We need the outer wrapper of a parcel box that hangs under a delivery drone. Two end panels and a floor complete it.

Datum: middle of the box's top. The end panels' outer faces are 900 mm apart. Each panel is 297 mm wide and 261 mm high, with 25 mm flanges turned inward for joining. The floor is a stiff sheet, 848 × 293 × 4 mm, which carries 16 kg and spans from side to side. A hanger plate, 150 mm wide and 2 mm thick, stands against the inside of each end panel and must pass up through the top.

Parcels up to 700 × 220 × 220 mm go in from above, between the hangers. The box may not exceed 1,000 × 400 × 300 mm. It flies in showers. 40 a year, cheap enough to replace.

Cheap, light and replaceable points to card. One 1.5 mm blank, cut and creased flat, wraps round the top, both sides and the bottom, so all four long corners are folds rather than joints. Round the end panels it comes out 300 × 264 mm.

The blank's edges meet in the middle of the bottom with a 1.5 mm gap, which is taped. That seam carries little, because the floor spans across it to the sides. The sides then work as deep webs and pass the load to the end panels' glued flanges.

Cuts in the top form two flaps that open an area of 800 × 250 mm. They leave 25 mm of top along each side and 50 mm at each end, which keeps the box square when open. A notch 151 mm wide at each end lets the hanger through. Paint is its only guard against rain, and the slits round the flaps need taping.

The model, in CadQuery:

```python
"""Cargo box."""

import cadquery as cq

SIDES = (1, -1)
BOX_L = 900
BOX_W = 300
BOX_H = 264
BOX_T = 1.5
BOX_SLIT = 1.5
BOX_DOORS = (800, 250)
HANGER_L = 150
HANGER_T = 2


def box_top_cuts():
    """The slits round the two flaps, and a notch for each hanger."""
    return (
        cq.Workplane("XY")
        .rect(BOX_DOORS[0], BOX_SLIT)
        .extrude(-BOX_T)
        .pushPoints([(s * BOX_DOORS[0] / 2, 0) for s in SIDES])
        .rect(BOX_SLIT, BOX_DOORS[1])
        .extrude(-BOX_T)
        .pushPoints([(s * BOX_L / 2, 0) for s in SIDES])
        .rect(2 * (BOX_T + HANGER_T + 0.2), HANGER_L + 1)
        .extrude(-BOX_T)
    )


def make_cargo_box():
    """Origin in the middle of its top; one blank wraps round the top and both sides, to a seam underneath."""
    middle = (0, 0, -BOX_H / 2)
    inside = (
        cq.Workplane("XY", origin=middle)
        .box(BOX_L, BOX_W - 2 * BOX_T, BOX_H - 2 * BOX_T)
        .edges("|X")
        .fillet(BOX_T)
    )
    seam = cq.Workplane("XY", origin=(0, 0, -BOX_H)).box(BOX_L, BOX_SLIT, 2 * BOX_T)
    return (
        cq.Workplane("XY", origin=middle)
        .box(BOX_L, BOX_W, BOX_H)
        .edges("|X")
        .fillet(2 * BOX_T)
        .cut(inside)
        .cut(seam)
        .cut(box_top_cuts())
    )


result = make_cargo_box()
```
